Each outer side of our circuit breaker has a round opening that is only used between its two poles. Please design the plug that closes it.

Measured from the opening's axis, the recess is 11.4 mm across and 1 mm deep. Its floor is 1.25 mm thick. In the floor are a 4.2 mm bearing hole, whose journal ends 0.15 mm below the floor's surface, and two opposite windows. Each window runs from 3.2 to 5.4 mm out and is 3.4 mm wide. Behind the floor there is 1.2 mm of free depth outside a 2.5 mm radius; beyond that a trip lever moves.

The plug has to cover both windows and sit flush, because breakers are packed side by side. It goes in from outside after the case is riveted, must not work loose in handling, and has to suit the left and the right side. Boards run from -25 to 55 °C. We need 1,000,000 a year.

The recess can only be reached from outside, so the plug is a bayonet: a 1 mm disc with two hooks that drop through the windows and lock with an 18° turn. Their toes then lie 0.9 mm under the floor's edge. They start 1.4 mm below the disc, which leaves 0.15 mm of play on the 1.25 mm floor. They end 2.2 mm below it, 0.25 mm short of the lever.

The disc is 11.49 mm across, 0.09 mm more than the recess. That tight rim only keeps the plug from turning back; the hooks carry any pull.

A flat 5.1 mm from the centre leaves a gap of about 0.6 mm for a thin blade, and the gate's scar stays inside the circle there.

It is injection moulded in flame-retardant PA6-GF30. The toes are undercut, so the tool needs two side cores. As the windows are symmetrical, one shape fits both sides.

The model, in build123d:

```python
"""Side blank."""

from build123d import *

PITCH = 17.5
DRAFT = 0.6
OUTSIDE = -PITCH / 2
BLANK_D, BLANK_T, BLANK_TIGHT, BLANK_FLAT, BLANK_FLAT_AT = 11.4, 1, 0.09, 5.1, 150
PORT_AT = 105
BAYONET = (3.6, 4.6, 0.6, 1.55, 2.6)
RUN = 0.15
PAD_Z = 6.5
BAYONET_Z = OUTSIDE + BLANK_T + PAD_Z - RUN
UP = (Align.CENTER, Align.CENTER, Align.MIN)


def rise(sketch, start, end, mode=Mode.ADD, draft=DRAFT):
    """Extrudes a sketch from one level of Z to another, narrowing by the draft."""
    root = Plane((0, 0, start), z_dir=(0, 0, end - start))
    prisms = extrude(Pos(0, 0, start) * sketch, abs(end - start), root.z_dir, mode=Mode.PRIVATE).solids()
    add([s.draft(s.faces().filter_by(Plane.XY, reverse=True), root, draft) if draft else s for s in prisms], mode=mode)


def boxes(*spans):
    """Rectangles, each as (x from, x to, y from, y to)."""
    with BuildSketch() as s:
        for x0, x1, y0, y1 in spans:
            with Locations(((x0 + x1) / 2, (y0 + y1) / 2)):
                Rectangle(x1 - x0, y1 - y0)
    return s.sketch


def opposed(sketch, centre=(0, 0), angle=0):
    """Two copies of a sketch, half a turn apart about a centre."""
    with BuildSketch() as s:
        with Locations(centre), PolarLocations(0, 2, angle):
            add(sketch)
    return s.sketch


inner, outer, heel, leg, toe = BAYONET
with BuildPart() as p:
    Cylinder((BLANK_D + BLANK_TIGHT) / 2, BLANK_T, align=UP)
    chamfer(p.edges().filter_by(GeomType.CIRCLE), 0.2)
    split(bisect_by=Plane.YZ.offset(BLANK_FLAT), keep=Keep.BOTTOM)  # for a blade
    # Bayonet hooks hold it; the tight rim only keeps it from turning
    for end, top in ((leg, 0), (toe, BAYONET_Z)):
        rise(opposed(boxes((inner, outer, heel, end)), angle=PORT_AT - BLANK_FLAT_AT), top, BAYONET_Z - 0.8, draft=0)

result = p.part
```
